- Strain relief where a 3.0 mm fibre-optic cable leaves its plug. Positions in mm from the boot's front end.
- It is held on a crimped metal sleeve: 4.95 across from 0.8 to 5.8, then 3.8 to 9.8. In front of the sleeve the metal tail is 4.1 across.
- The plug's grip slides over the first 6.1 mm; its bore is 6.0 high at the tightest.
- The boot waits on the cable's jacket during assembly and is pushed forward last.
- The cable hangs to any side and should not bend tighter than 15 mm radius.
- The tail may reach 46 mm back.
- Indoor racks, -20 to +70 °C; a cheap product, 1,000,000 boots a year.

Bending evenly in every direction, yet stopping before the fibre suffers, asks for a soft part with slots that close. I mould it in TPE on a core pin.

The seat is 4.7 mm and stretches over the 4.95 mm sleeve. A 4.3 mm lip snaps in front of the sleeve, so the boot can't creep back. The front is 5.6 mm outside, about 5.8 mm when stretched, and clears the grip.

Behind that it tapers from 5.8 to 4.0 mm at 44.5 mm, within the 46 mm allowed. Twelve pairs of 0.5 mm slots are turned by 90° in turn. They stand 2.8 mm apart, and toward the tail their webs narrow from 2.9 to 2.35 mm, so the boot grows softer. Slots that also drew closer, down to 1.7 mm apart, would when fully closed allow just under 15 mm radius straight toward a slot. But on the diagonal both sets close together, and the radius would fall to 15 / √2, about 10.6 mm. With 5.6 mm between like slots and 2.08 mm from axis to rim at the last one, the diagonal stops at 5.6 × 2.08 / (0.5 × √2), about 16.5 mm, which needs a test under side pull. All slots open along one direction, so blades in the two mould halves form them.

CAD program (FreeCAD, mm):

```python
"""Boot."""

import FreeCAD as App
import Part
from FreeCAD import Vector
from math import radians, tan

DRAFT = 0.5
SLOPE = tan(radians(DRAFT))
PLAY = 0.2  # across moulded slides
LEAD = 0.3  # lead-in of moulded mouths and noses
SLEEVE_Z = 22.8
SLEEVE_L = 9.0
CUFF_Z = 5.0
SKIRT_D = 4.95
CUFF_D = 3.8
BOOT_Z, BOOT_L, BOOT_BELLY = 22.0, 44.5, 8.0
BOOT_D, BOOT_TAIL_D = 5.8, 4.0
BOOT_FRONT_D = 5.6  # clear of the sliding grip, also when stretched
BOOT_SEAT_D, BOOT_SEAT_L = 4.7, SLEEVE_Z + CUFF_Z - BOOT_Z  # stretched over the skirt
BOOT_LIP_D = 4.3  # snaps in front of the sleeve
BOOT_BORE, BOOT_BORE_Z = 3.1, 10.2
SLOTS, SLOT_Z, SLOT_PITCH = 12, 10.6, 2.8  # keeps the bend above 15 mm radius on the diagonal, where both crosswise sets close
SLOT_W, WEB_W, WEB_TAPER = 0.5, 2.9, 0.05


def turned(*outline):
    """A solid of revolution about z, from (diameter, z) corners."""
    points = [Vector(d / 2, 0, z) for d, z in outline]
    face = Part.Face(Part.makePolygon(points + points[:1]))
    return face.revolve(Vector(0, 0, 0), Vector(0, 0, 1), 360)


def boot_room():
    """Lip, seat over the skirt, room for the cuff, and the cable's bore."""
    mouth = SLEEVE_Z - BOOT_Z
    return turned((0, 0), (SKIRT_D + PLAY / 2, 0), (BOOT_LIP_D, mouth - LEAD), (BOOT_LIP_D, mouth), (BOOT_SEAT_D, mouth), (BOOT_SEAT_D, BOOT_SEAT_L),
                  (CUFF_D + PLAY, mouth + SLEEVE_L), (BOOT_BORE + 2 * SLOPE * (BOOT_L - BOOT_BORE_Z), BOOT_BORE_Z), (BOOT_BORE, BOOT_L), (0, BOOT_L))


boot = turned((0, 0), (BOOT_FRONT_D, 0), (BOOT_FRONT_D, BOOT_SEAT_L), (BOOT_D, BOOT_BELLY), (BOOT_TAIL_D, BOOT_L), (0, BOOT_L))
slots = []
for k in range(SLOTS):  # pairs of slots, crosswise in turn, with narrower webs toward the tail
    z = SLOT_Z + k * SLOT_PITCH
    web = WEB_W - k * WEB_TAPER
    slot = Part.makeBox(BOOT_D, BOOT_D, SLOT_W, Vector(web / 2, -BOOT_D / 2, z - SLOT_W / 2))
    for angle in (90 * (k % 2), 90 * (k % 2) + 180):
        slots.append(slot.rotated(Vector(0, 0, 0), Vector(0, 0, 1), angle))

result = boot.cut(slots).cut(boot_room())
Part.show(result)
```
